- Joins the head of a 400 bar chromatography pump to its drive housing and holds the guides of two pistons.
- Datum: centre of the head's rear face, x rearward, y across, z up. Both neighbours are 80 mm wide and 32 mm high; the drive housing starts at x 25.
- Pistons: 3.175 mm, at y ±18.75. Each runs in a support ring, 8.97 mm outside, from x 0 to 3, behind a 7 mm seal in the head.
- Return springs, 11 mm outside, push forward at x 6.
- Two M5 head screws pass at y ±33, z 0. Two 4 x 20 mm dowels at y ±33, z 10 reach 12 mm into the head.
- Each seal pushes its ring rearward with up to 1.2 kN.
- Indoors, with solvent drips.
- 3,000 a year.

Sapphire pistons need guides in line with the seals, so ring seats and dowel holes lie in the same face. I mill the 80 x 32 x 25 mm block from aluminium 6061-T6; it meets solvent only as drips.

Each ring sits in a 9 mm recess, 3 mm deep. Behind it the hole is 3.7 mm, so the piston touches only its ring. A 12 mm bore from the rear ends at x 6 and gives the 11 mm spring 0.5 mm all round.

That leaves 3 mm of metal between ring and spring. The seal's ring-shaped area gives (38.5 - 7.9) mm² x 40 N/mm² = 1.2 kN, which shears this web at 1,220 / (π x 9 x 3) = 14 N/mm², little for this alloy.

The dowel holes are 3.98 mm for a press fit and 9 mm deep for the 8 mm of dowel that they take. The screws pass through 5.5 mm holes, with 5.5 mm of metal between them and the spring bores.

Solvent that passes a worn seal follows the piston into the spring bore, and from a bore closed below it would run on into the drive housing. So a 4 mm hole leads up into each spring bore from the underside, at x 9 and y ±18.75. Its edge lies 1 mm behind the web, and the drips fall out below.

The part in CadQuery (millimetres):

```python
"""Piston housing."""

import cadquery as cq

HEAD_W = 80
HEAD_H = 32
TIE_Y = 33
MODULE = 1
SMALL_TEETH = 25
LARGE_TEETH = 50
CENTRES = MODULE * (SMALL_TEETH + LARGE_TEETH) / 2
BORES, TIES = [(CENTRES / 2, 0), (-CENTRES / 2, 0)], [(TIE_Y, 0), (-TIE_Y, 0)]
SPRING_X = 6
DRIVE_X = (25, 103)
PIN_D = 4
DOWELS = [(TIE_Y, 10), (-TIE_Y, 10)]
SUPPORT_D = 9
SUPPORT_L = 3
DRAIN_D = 4
DRAIN_X = 9


def piston_guides(body, bores, dowels):
    """Seats of the support rings, and of the dowels that set the head to them."""
    return (
        body
        .pushPoints(bores).circle(SUPPORT_D / 2).cutBlind(SUPPORT_L)
        .pushPoints(bores).circle(3.7 / 2).cutBlind(SPRING_X)
        .pushPoints(dowels).circle((PIN_D - 0.02) / 2).cutBlind(9)
    )


housing = cq.Workplane("YZ").rect(HEAD_W, HEAD_H).extrude(DRIVE_X[0])
housing = piston_guides(housing, BORES, DOWELS)
housing = (
    housing
    .pushPoints(TIES).circle(5.5 / 2).cutBlind(DRIVE_X[0])
    .copyWorkplane(cq.Workplane("YZ", origin=(SPRING_X, 0, 0)))
    .pushPoints(BORES).circle(12 / 2).cutBlind(DRIVE_X[0])
    # drains, from the underside up into the spring bores
    .copyWorkplane(cq.Workplane("XY", origin=(0, 0, -HEAD_H / 2)))
    .pushPoints([(DRAIN_X, y) for y, _ in BORES]).circle(DRAIN_D / 2).cutBlind(HEAD_H / 2)
)

result = housing
```
